A ring-shaped coil opens the brake of a small motor. Your part is the former it is wound on.

It drops into an iron pocket with a 25 mm centre pole, 37.6 mm outside diameter and 15.8 mm depth, and is glued there. On one side the pocket's outer wall is open, 11 mm wide and over the full depth, and there the coil's two leads go out. The winding is 1100 turns of 0.224 mm enamelled wire, in layers, on 24 V. Nothing may stand out of the pocket, because an armature closes on the iron just in front.

The coil runs at up to 120 °C, and the plastic must not feed a flame. The only load is the pull of the wire during winding. Please plan for 20,000 a year.

Copper room is what counts: 1100 turns of 0.224 mm hold 43 mm² of metal. So the walls are as thin as will mould well, 0.9 mm at the cheeks' rims and 0.8 to 1 mm at the barrel.

With a 25.2 mm bore and 37.3 mm cheeks the former slips over the pole and into the pocket. It is 15.5 mm long, 0.3 mm less than the pocket, and so stays below the pole face. Between the cheeks 13.5 mm remain, and the wire may build up 4.85 mm: 65 mm², two thirds copper, which only neat layers reach.

I mould it in flame-retardant PA6 with 30 % glass, stiff enough for thin cheeks under the pull of the wire. Two slides form the winding space. The cheeks thicken by 0.1 mm toward the barrel so that the slides release, and the bore widens by 0.6 degrees to come off its core.

The model, in FreeCAD:

```python
"""Brake bobbin."""

import math
import FreeCAD as App
import Part
from FreeCAD import Vector

LOOSE = 0.2
POLE_D, POCKET_D, POCKET_DEEP = 25, 37.6, 15.8
BOBBIN_L = POCKET_DEEP - 0.3
BOBBIN_WALL = 0.9


def lean(height, angle):
    return height * math.tan(math.radians(angle))


def half_section(corners):
    """Corners (r, z) of a piece that is revolved about Z."""
    points = [Vector(r, 0, z) for r, z in corners]
    return Part.Face(Part.makePolygon(points + points[:1]))


BOBBIN_BORE_R, BOBBIN_R, CHEEK_DRAFT, BOBBIN_DRAFT = (POLE_D + LOOSE) / 2, (POCKET_D - 0.3) / 2, 0.1, 0.6
BOBBIN_BARREL_R = BOBBIN_BORE_R + BOBBIN_WALL + 0.1

cheek = BOBBIN_WALL + CHEEK_DRAFT
bobbin = half_section([(BOBBIN_BORE_R, 0), (BOBBIN_R, 0), (BOBBIN_R, BOBBIN_WALL), (BOBBIN_BARREL_R, cheek), (BOBBIN_BARREL_R, BOBBIN_L - cheek),
                       (BOBBIN_R, BOBBIN_L - BOBBIN_WALL), (BOBBIN_R, BOBBIN_L), (BOBBIN_BORE_R + lean(BOBBIN_L, BOBBIN_DRAFT), BOBBIN_L)
                       ]).revolve(Vector(0, 0, 0), Vector(0, 0, 1), 360)

result = bobbin
Part.show(result)
```
